Cooling air for an enclosed engine passes a flat steel baffle with six upright airways. Between each two airways stands a body that absorbs noise. This part is its casing: five a machine, 4,000 a year.

Requirements, measured from the baffle's upstream face:

- Airways are 110 mm wide at 220 mm pitch, so the land between two of them is 110 mm wide. The casing fixes to this land and must not cover the airways.
- It holds a slab of mineral wool 80 mm thick, faced with glass tissue, and lets sound reach it from both airways.
- A screen stands 185 mm upstream at the nearest.
- The height free on the baffle is 1,576 mm.
- In all 6.5 m³/s flows, about 6.8 m/s in the airways. The casing should part the air with little loss.
- Outdoor air, damp and dusty.

I fold the casing from one galvanised sheet, 1.5 mm thick and 1,569 mm long. Its two sides are 80 mm apart inside, to suit the wool, and meet in a 90° nose that points upstream and parts the air. The nose stands 163 mm from the baffle, which keeps it over 20 mm clear of the screen.

At the back, two flanges turn outward and end level with the edges of the airways. They give a land for spot welds without narrowing the flow.

Each side has 25 slots of 80 × 20 mm at 60 mm pitch, through which sound enters the wool. So many equal slots suit a turret punch, which makes them in the flat sheet before folding. The nose is folded last, since it closes the section. The casing is powder coated with the baffle.

The part in build123d (millimetres):

```python
"""Intake splitter. Stands between two airways; sound enters its wool by the slots.

Drawn where it stands in the machine: X runs with the air, and the baffle's upstream face lies at X = 273; Z is the height above the machine's underside.
"""

from math import copysign
from build123d import *

HEIGHT = 1940
RIGHT = (1, 0, 0)
REAR = (0, 1, 0)
UP = (0, 0, 1)
SKID_H = 333
T, GUARD_T, LINING = 2, 1.5, 25  # sheet and foam
BEND_R = 3
NOTCH = T + BEND_R + 1
BASE = SKID_H + 2
TOP = HEIGHT - T
INTAKE_BAFFLE_X = 273
AIRWAY_W = 110
AIRWAY_PITCH = 220
CASING_W, CASING_NOSE, CASING_Z, CASING_SLOT, CASING_SLOTS, CASING_SLOT_PITCH = 80, 110, (BASE + NOTCH, TOP - LINING - 3), (80, 20), 25, 60  # intake splitters


def polygon(*corners):
    """A closed outline; a third number at a corner rounds it."""
    with BuildSketch() as outline:
        Polygon(*[c[:2] for c in corners], align=None)
        for corner in corners:
            if corner[2:] and corner[2]:
                fillet(outline.vertices().sort_by_distance((*corner[:2], 0))[0], corner[2])
    return outline.sketch


def rect(u0, u1, v0, v1, radius=0):
    return polygon((u0, v0, radius), (u1, v0, radius), (u1, v1, radius), (u0, v1, radius))


def rects(width, height, at=((0, 0),), radius=0):
    return Sketch([rect(*pair(width / 2, u), *pair(height / 2, v), radius).face() for u, v in at])


def spaced(count, pitch, centre=0):
    return [centre + (k - (count - 1) / 2) * pitch for k in range(count)]


def grid(us, vs):
    return [(u, v) for u in us for v in vs]


def pair(offset, centre=0):
    return centre - offset, centre + offset


def bent_section(path, thickness, radius=None):
    """The corners of a folded sheet's section. The path follows the face that is outside in the first bend; a third number is that bend's own inside radius."""
    points = [Vector(*p[:2]) for p in path]
    ways = [(b - a).normalized() for a, b in zip(points, points[1:])]
    turns = [copysign(1, a.cross(b).Z) for a, b in zip(ways, ways[1:])]
    normals = [Vector(-w.Y, w.X) * turns[0] for w in ways]
    shifts = [normals[0], *[(a + b) / (1 + a.dot(b)) for a, b in zip(normals, normals[1:])], normals[-1]]
    radii = [(*p, radius or (BEND_R if thickness == T else thickness))[2] for p in path[1:-1]]
    near = [0, *[inner + thickness * (turn == turns[0]) for inner, turn in zip(radii, turns)], 0]
    far = [0, *[inner + thickness * (turn != turns[0]) for inner, turn in zip(radii, turns)], 0]
    back = [p + s * thickness for p, s in zip(points, shifts)]
    return [*[(p.X, p.Y, r) for p, r in zip(points, near)], *[(p.X, p.Y, r) for p, r in zip(back, far)][::-1]]


ACROSS = {"x": (Plane.YZ, RIGHT), "y": (Plane.XZ, REAR), "z": (Plane.XY, UP)}


def pad(axis, lo, hi, sketch, mode=Mode.ADD):
    plane, way = ACROSS[axis] if isinstance(axis, str) else (axis, axis.z_dir)
    extrude(sketch.moved(Pos(Vector(way) * min(lo, hi)) * plane.location), abs(hi - lo), dir=way, clean=len(sketch.faces()) < 12, mode=mode)


def cut(axis, lo, hi, sketch):
    pad(axis, lo, hi, sketch, Mode.SUBTRACT)


def fold(axis, lo, hi, path, thickness=T, radius=None):
    pad(axis, lo, hi, polygon(*bent_section(path, thickness, radius)))


def splitter_section():
    half = CASING_W / 2
    return [(INTAKE_BAFFLE_X, -half), (CASING_NOSE + half, -half, BEND_R), (CASING_NOSE, 0, BEND_R), (CASING_NOSE + half, half, BEND_R), (INTAKE_BAFFLE_X, half)]


flange, middle = (AIRWAY_PITCH - AIRWAY_W) / 2, (CASING_NOSE + CASING_W / 2 + INTAKE_BAFFLE_X) / 2
with BuildPart() as casing:
    fold("z", *CASING_Z, [(INTAKE_BAFFLE_X, -flange), *splitter_section(), (INTAKE_BAFFLE_X, flange)], GUARD_T)
    cut("y", -flange, flange, rects(*CASING_SLOT, grid([middle], spaced(CASING_SLOTS, CASING_SLOT_PITCH, sum(CASING_Z) / 2))))

result = casing.part
```
